A gloved hand locks each arm of a folding drone with this part, using no more than 30 N. It turns on a 4 mm pin through a fixed lug 19.4 mm wide; 47 mm from that pin it carries a 7 mm cross pin, 18 mm long with a 9 mm wide middle, on which a sprung rod pushes with 360 N at dead centre and 270 N locked. With the arm locked, a second lug, also 19.4 mm wide and rounded 4.5 mm, has its centre 14 mm outward and 2 mm up from the 4 mm pin, and the part must come to rest on it 10° past dead centre. The arm is a 30 mm tube with its axis 23 mm below the 4 mm pin; a 33.5 mm sleeve holds it and ends 58 mm outward of that pin. Expect dust and rough handling. 900 a year.

Two lugs of the same width call for a channel that straddles both. It is 26 mm wide outside and 20 mm inside, so it clears them by 0.3 mm a side and has 3 mm walls at the pin.

The web is the stop. Its underside lies 6.96 mm above the line of the pins: 4.5 mm for the lug's round plus 14.1 x sin 10° = 2.46 mm. So it lands exactly 10° past centre.

The tip is 68 mm from the pin. Locked, the rod's line passes 3.5 mm from the pin, so opening takes 270 x 3.5 / 68 = 14 N plus friction. The underside slopes up to the tip and leaves 8.5 to 10 mm above the tube, over the last 10 mm of the lever, beyond the sleeve. That is little for a gloved fingertip, so the grip is to be tested.

The channel narrows outward, so its walls support the cross pin close to its 9 mm middle. Locked, they clear the sleeve by 0.7 mm there. I mill it from 7075, which keeps the 1.5 mm web and the 1.5 mm of metal round the cross pin stiff and hard to dent.

The part in build123d (millimetres):

```python
"""Lever. A channel that straddles both lugs; origin on its pin."""

from math import hypot, radians, sin
from build123d import *

KNUCKLE_R = 5.5                 # the lever's round end about its pin
LATCH_Z = 43
LUG_X = 14
LUG_Z = 45
LUG_R = 4.5
LEVER_PIN_D = 4
TRUNNION_D = 7
TRUNNION_BOSS_R = 5
LEVER_ARM, LEVER_LENGTH, LEVER_W, LEVER_TIP_W, LEVER_TAPER, LEVER_GAP, LEVER_TOP = 47, 68, 26, 17, 24, 20, 8.5
OVER_CENTRE = 10                # the lever's web lands on the lug this far past dead centre
LUG_REACH = hypot(LUG_X, LUG_Z - LATCH_Z)
LEVER_WEB_Z = LUG_R + LUG_REACH * sin(radians(OVER_CENTRE))


def rounded(points, radius):
    with BuildSketch() as outline:
        Polygon(*points, align=None)
        fillet(outline.vertices(), radius)
    return outline.sketch


def lever_channel():
    half = [(-LEVER_W, LEVER_GAP / 2), (LEVER_TAPER - 2, LEVER_GAP / 2), (LEVER_ARM + 8, 4.5)]
    return rounded([*[(x, -y) for x, y in half], *reversed(half)], 3.5)


with BuildPart() as lever:
    with BuildSketch(Plane.XZ) as side:
        Polygon((-KNUCKLE_R, 0), (LEVER_ARM, 0), (LEVER_LENGTH, 4.5), (LEVER_LENGTH, LEVER_TOP), (-KNUCKLE_R, LEVER_TOP), align=None)
        Circle(KNUCKLE_R)
        with Locations((LEVER_ARM, 0)):
            Circle(TRUNNION_BOSS_R)
        fillet([v for v in side.vertices() if 0 < v.X < LEVER_LENGTH - 1 and -1 < v.Y < 3], 8)
        fillet(side.vertices().group_by(Axis.Y)[-1].sort_by(Axis.X)[0], 5)
        fillet(side.vertices().group_by(Axis.X)[-1], 1.5)
    extrude(amount=LEVER_W / 2, both=True)
    with BuildSketch() as plan:
        Polygon((-LEVER_W, -LEVER_W / 2), (LEVER_TAPER, -LEVER_W / 2), (LEVER_LENGTH, -LEVER_TIP_W / 2), (LEVER_LENGTH, LEVER_TIP_W / 2), (LEVER_TAPER, LEVER_W / 2), (-LEVER_W, LEVER_W / 2), align=None)
        fillet(plan.vertices().group_by(Axis.X)[-1], 4)
    extrude(amount=LEVER_W, both=True, mode=Mode.INTERSECT)
    with BuildSketch(Plane.XY.offset(LEVER_WEB_Z)):
        add(lever_channel())
    extrude(amount=-LEVER_W, mode=Mode.SUBTRACT)
    for x, d in ((0, LEVER_PIN_D), (LEVER_ARM, TRUNNION_D)):
        with Locations((x, 0, 0)):
            Cylinder(d / 2, 2 * LEVER_W, rotation=(90, 0, 0), mode=Mode.SUBTRACT)

result = lever.part
```
